One of two supports that carry a serving robot's column on its base. Datum: x = 0 on the centre plane, y = 0 on the column's front face, z = 0 on the lower deck. This one stands at negative x.

- Lower deck: M5 threads at x −41, y −132, −91 and −50.
- Upper deck: underside at z 197, with 5.5 mm holes at x −76 and the same y. It needs support here.
- Column: M6 threads at x −38, z 96, 133 and 170; a 6 mm dowel stands out of it at x −38, z 114.5.
- The opposite support already locates the column with a round hole at x +38. This one must only keep it upright, whatever the distance between the two.
- A cover's trough fills everything behind y −24 between z 52 and 77.
- Load: half of a 100 N push, 935 mm above the middle bolt, and half of what two trays on the column carry: 100 N each, 201 mm in front of its face.
- 2,000 a year, indoors.

Three faces at right angles have to be joined, so I fold one sheet of 5 mm S235: a web with a foot turned inward, a top flange turned outward, and a rear flange against the column. The top flange and the rear one give each neighbour a flat seat.

The push gives 100 × 0.935/2 = 47 N·m, and the trays 2 × 100 × 0.201/2 = 20 N·m. A push toward the trays adds to them: 67 N·m, or about 900 N over bolts 74 mm apart. At the lowest bolt, 13 mm from the bend, a strip 30 mm wide sees about 94 N/mm², well under the steel's 235.

Below, the web ends at y −36, clear of the trough. It reaches back to the column only from z 82 up. A 50 mm hole lightens it.

The dowel sits in a slot 8 mm long and 6.04 mm high, which points at the other support's hole. It fixes the height and leaves the width free. Bending scatters more than that fit allows, so the slot is milled afterwards, measured from the foot, and has a 0.5 mm lead-in. Powder coat finishes the part, with the slot and the top flange's three M5 threads masked: a coat of 0.06 mm or more on each side would close the slot's 0.04 mm of play and keep the dowel out.

The model, in build123d:

```python
"""Left gusset. Its slot points at the right gusset's hole: it holds the spine upright, whatever the gussets' distance.
The spine is the column. Here y runs from the robot's middle and z from the floor: the brief's y = 0 lies at y = 146, and its z = 0 at z = 158."""

import functools
import math
from build123d import *

X, Y, Z = Vector(1, 0, 0), Vector(0, 1, 0), Vector(0, 0, 1)
CLEAR = {3: 3.4, 4: 4.5, 5: 5.5, 6: 6.6}  # clearance holes, ISO 273 medium
SPINE_DOWEL_D = 6
SPINE_SLOT = (SPINE_DOWEL_D + 2, SPINE_DOWEL_D + 0.04)  # length and height of the slot for the spine's dowel
LEAD_IN = 0.5
TRAY_Z = 358
STIFFENER_T = 2
BOLT_X = 38
SPINE_Y0 = 146
SPINE_Z0 = 240
DECK_Z = 152
DECK_T = 6
FRAME_T = 5
FOOT_L, FOOT_HOLE = 29, 20  # a frame flange and its screw line, from the web's far face
DECK_TOP = DECK_Z + DECK_T
TOP_Z = TRAY_Z + STIFFENER_T - FRAME_T
GUSSET_X, GUSSET_L, GUSSET_SCREW_Y, GUSSET_BOLT_Z, GUSSET_DOWEL_Z = 56, 110, (14, 55, 96), (254, 291, 328), 272.5


def tan(degrees):
    return math.tan(math.radians(degrees))


def rounded(points, closed=True):
    """Lines through corners (x, y), with an arc at each corner (x, y, radius)."""
    spots, corners = [Vector(p[0], p[1]) for p in points], []
    for k, (p, here) in enumerate(zip(points, spots)):
        if len(p) < 3:
            corners.append((here, None, here))
            continue
        back, on = (spots[k - 1] - here).normalized(), (spots[(k + 1) % len(spots)] - here).normalized()
        half = math.radians(back.get_angle(on)) / 2
        reach = p[2] / math.tan(half)
        corners.append((here + back * reach, here + (back + on).normalized() * (p[2] / math.sin(half) - p[2]), here + on * reach))
    edges = []
    for k, (start, middle, end) in enumerate(corners):
        following = corners[(k + 1) % len(corners)][0]
        if middle is not None:
            edges.append(Edge.make_three_point_arc(start, middle, end))
        if (closed or k < len(corners) - 1) and (following - end).length > 1e-6:
            edges.append(Edge.make_line(end, following))
    return edges


def shape(points, plane=Plane.XY):
    """A face with these corners, which looks along the plane's normal."""
    face = Face(Wire(rounded(points)))
    return plane * (face if face.normal_at().Z > 0 else -face)


def facing(at, way):
    """A plane at that point, which looks that way; its x is the product's, where it can be."""
    return Plane(at, x_dir=Y if abs(Vector(way).X) > 0.9 else X, z_dir=way)


def prism(face, length, draft=0):
    way = face.normal_at() * length
    return Solid.extrude_taper(face, way, draft) if draft else Solid.extrude(face, way)


def peg(at, way, d, length, draft=0):
    """A round boss or hole, which narrows by its draft as it runs that way."""
    if draft:
        return Solid.make_cone(d / 2, d / 2 - length * tan(draft), length, facing(at, way))
    return Solid.make_cylinder(d / 2, length, facing(at, way))


def across(points, half=300, x=0):
    """A side view, with corners (y, z), drawn out across the product."""
    return prism(shape(points, Plane.YZ.offset(x - half)), 2 * half)


def flange(at, out, up, t, leg, angle=90):
    """A bend of inner radius t and its leg. The sheet runs toward out, ends at the point at on its inner face, and folds toward up.
    leg: its corners (along the bend, up from the bend's end), from one end of the bend to the other."""
    along = Vector(abs(out.cross(up).X), abs(out.cross(up).Y), abs(out.cross(up).Z))
    at, axis = Vector(at), Axis(Vector(at) + up * t, out.cross(up))
    ends = [at + along * leg[0][0], at + along * leg[-1][0]]
    bend = Solid.revolve(Face(Wire.make_polygon([ends[0], ends[1], ends[1] - up * t, ends[0] - up * t])), angle, axis)
    return [bend, Solid.extrude(shape(leg, Plane(at, x_dir=along, z_dir=along.cross(out))), -up * t).rotate(axis, angle)]


def leg(u0, u1, length, r=4):
    return [(u0, 0), (u0, length, r), (u1, length, r), (u1, 0)]


def drill(points, d, z=-1, length=30):
    """Cuts upright holes in the piece that is being built."""
    add([peg((x, y, z), Z, d, length) for x, y in points], mode=Mode.SUBTRACT)


def foot(x, z, out, side, y0, y1):
    """A frame flange at the lower or upper end of a web whose inboard face lies at x."""
    t = FRAME_T
    return flange((x + t * (side > 0), 0, z - out * 2 * t), Z * out, X * side, t, leg(y0, y1, FOOT_L - 2 * t))


@functools.cache
def plain_gusset():
    """The right gusset, before its dowel's hole. It stands on the lower deck, bears the upper deck, and holds the spine over the cover's trough."""
    t = FRAME_T
    low, high, back = DECK_TOP + 2 * t, TOP_Z - 2 * t, SPINE_Y0 - 2 * t
    with BuildPart() as gusset:
        web = [(0, low), (GUSSET_L, low), (GUSSET_L, SPINE_Z0, 8), (back, SPINE_Z0), (back, high - t), (GUSSET_L, high - t, 2), (GUSSET_L, high), (0, high)]
        add(across(web, t / 2, GUSSET_X + t / 2))
        add(foot(GUSSET_X, DECK_TOP, -1, -1, 0, GUSSET_L) + foot(GUSSET_X, TOP_Z, 1, 1, 0, GUSSET_L))
        add(flange((GUSSET_X, back, 0), Y, -X, t, leg(SPINE_Z0, high - t, FOOT_L - t)))
        add(peg((GUSSET_X - 1, GUSSET_L / 2 - 5, (low + high) / 2), X, 50, t + 2), mode=Mode.SUBTRACT)
        add([peg((BOLT_X, back, z), Y, CLEAR[6], 10) for z in GUSSET_BOLT_Z], mode=Mode.SUBTRACT)
        drill([(GUSSET_X + t - FOOT_HOLE, y) for y in GUSSET_SCREW_Y], CLEAR[5], DECK_TOP - 1)
        drill([(GUSSET_X + FOOT_HOLE, y) for y in GUSSET_SCREW_Y], 5, TOP_Z - 10)
    return gusset.part


milled = True

with BuildPart() as gusset:
    mirror(plain_gusset(), about=Plane.YZ)
    if milled:
        with BuildSketch(facing((-BOLT_X, SPINE_Y0, GUSSET_DOWEL_Z), -Y)):
            SlotOverall(*SPINE_SLOT)
        extrude(amount=FRAME_T, mode=Mode.SUBTRACT)
        chamfer(gusset.edges(Select.LAST).group_by(Axis.Y)[-1], LEAD_IN)

result = gusset.part
```
